Struts, posts, engine stays and tailplane spars of an unmanned aircraft are all cut from one aluminium tube, 20 mm outside with a 1.5 mm wall. Each tube needs an M8 thread on its axis at both ends.

- The worst pull is 9.3 kN, in a wing strut, where the stud enters 14 mm.
- The worst push is 3.6 kN, in a post that stands on a flat face.
- Some screws enter from the far side of a joint, so the thread must be open to the tube's inside.
- Nothing may stand out beyond the tube's 20 mm diameter.
- Outdoor use, -10 to 45 °C.
- An aircraft takes 28, so 560 a year.

One plug for every tube end makes 560 alike a year, which suits bar-fed turning. I use 6061-T6, aluminium like the tube, so both grow alike in the heat.

Pull and push take different paths. For the pull, a 16.9 mm shank is bonded into the 17 mm bore. Its 40 mm length gives about 2,070 mm² of bond, so 9.3 kN makes 4.5 MPa. For the push, a 2 mm head as wide as the tube bears on the tube's end, and the adhesive isn't needed.

The M8 thread runs right through, so a long screw can pass into the tube. Round it the shank keeps 174 mm², which sees 53 MPa at the worst pull. The last millimetre of the shank is tapered, to start it in the bore without scraping off the adhesive. The wall of drawn tube can be 0.1 mm over size, which leaves a bore of only 16.8 mm, so each tube end is reamed to 17 mm, 42 mm deep, before bonding.

The part in CadQuery (millimetres):

```python
"""Tube plug."""

import cadquery as cq

TUBE_D, TUBE_WALL, PLUG_L = 20, 1.5, 40  # one tube and one end plug for stays, struts and tail spars

PLUG_HEAD = 2
PLUG_R = TUBE_D / 2 - TUBE_WALL - 0.05
TUBE_PLUG = [(4, PLUG_HEAD), (TUBE_D / 2, PLUG_HEAD), (TUBE_D / 2, 0), (PLUG_R, 0), (PLUG_R, 1 - PLUG_L), (PLUG_R - 1, -PLUG_L), (4, -PLUG_L)]

result = cq.Workplane("XZ").polyline(TUBE_PLUG).close().revolve(360, (0, 0, 0), (0, 1, 0))
```
